A worn electronics case closes along a flat seam between two plastic shells. A tube leaves through each side, so the seam is interrupted there. This part seals the seam above the tubes.

- Datum: the line through both tube openings, at the middle of the case's width.
- The shells' rims are 1.4 mm wide. Their outline is 186 mm wide and its top edge lies 30 mm above the datum, with 8 mm corner radii.
- Screws close the rims to a gap of 1.0 mm.
- In each side opening sits a soft round guide, squeezed to 27 mm diameter, centred on the datum line. The seal must meet it.
- Metal parts inside the case reach 27 mm above the datum and 88 mm to each side.
- Splashing water and dust, IP54. The case is opened for repair.
- It must stay on one shell while the other is fitted.
- 2,000 a year.

The seal has to fill a 1.0 mm gap between moulded rims that are never quite flat, under the light pull of a few screws. Closed-cell foam does that at low force and takes up no water. At 1.5 mm thick it is squeezed by a third.

The strip follows the rims' outline and is 3 mm wide. That covers the 1.4 mm rim with some to spare for placing by hand, and stops at the metal 27 mm up. Its two inner corners have a radius of 2 mm. One of 5 mm, which would keep the full width round the bend, would overlap the metal's square corners, 88 mm out and 27 mm up, by 0.8 mm. With 2 mm the strip just clears them, and is still 1.8 mm wide across the corner, which covers the rim. A strip as narrow as the rim would be hard to lay and would stretch out of shape.

Both ends are cut square at 12.5 mm above the datum, 1 mm past the edge of the squeezed guides, so that the foam presses on them. Ends at 13.5 mm would only touch the guides, and one cut or laid 0.5 mm short would leave a slit that lets splashes in.

A self-adhesive back holds it to one shell during assembly. The outline is flat and has no holes, so a steel-rule die cuts it in one stroke.

The model, in CadQuery:

```python
"""Upper gasket."""

import cadquery as cq

BACK_W = 186
BACK_Z = (-71.5, 30)
BACK_R = 8
TUBE_HOLE = 27
GASKET = (3, 1.5, 1)
INNER_R = 2  # a larger one would run into the metal's square corners
END_PRESS = 1  # each end runs so far past the edge of its guide


def rounded_top(half, end, edge, radius):
    """A plate from end up to edge, with its two upper corners rounded."""
    return (
        cq.Workplane("XY")
        .moveTo(0, (end + edge) / 2)
        .rect(2 * half, edge - end)
        .extrude(GASKET[1])
        .edges("|Z")
        .edges(">Y")
        .fillet(radius)
    )


end, edge, half, width = TUBE_HOLE / 2 - END_PRESS, BACK_Z[1], BACK_W / 2, GASKET[0]

gasket = rounded_top(half, end, edge, BACK_R).cut(
    rounded_top(half - width, end, edge - width, INNER_R)
)

result = gasket
```
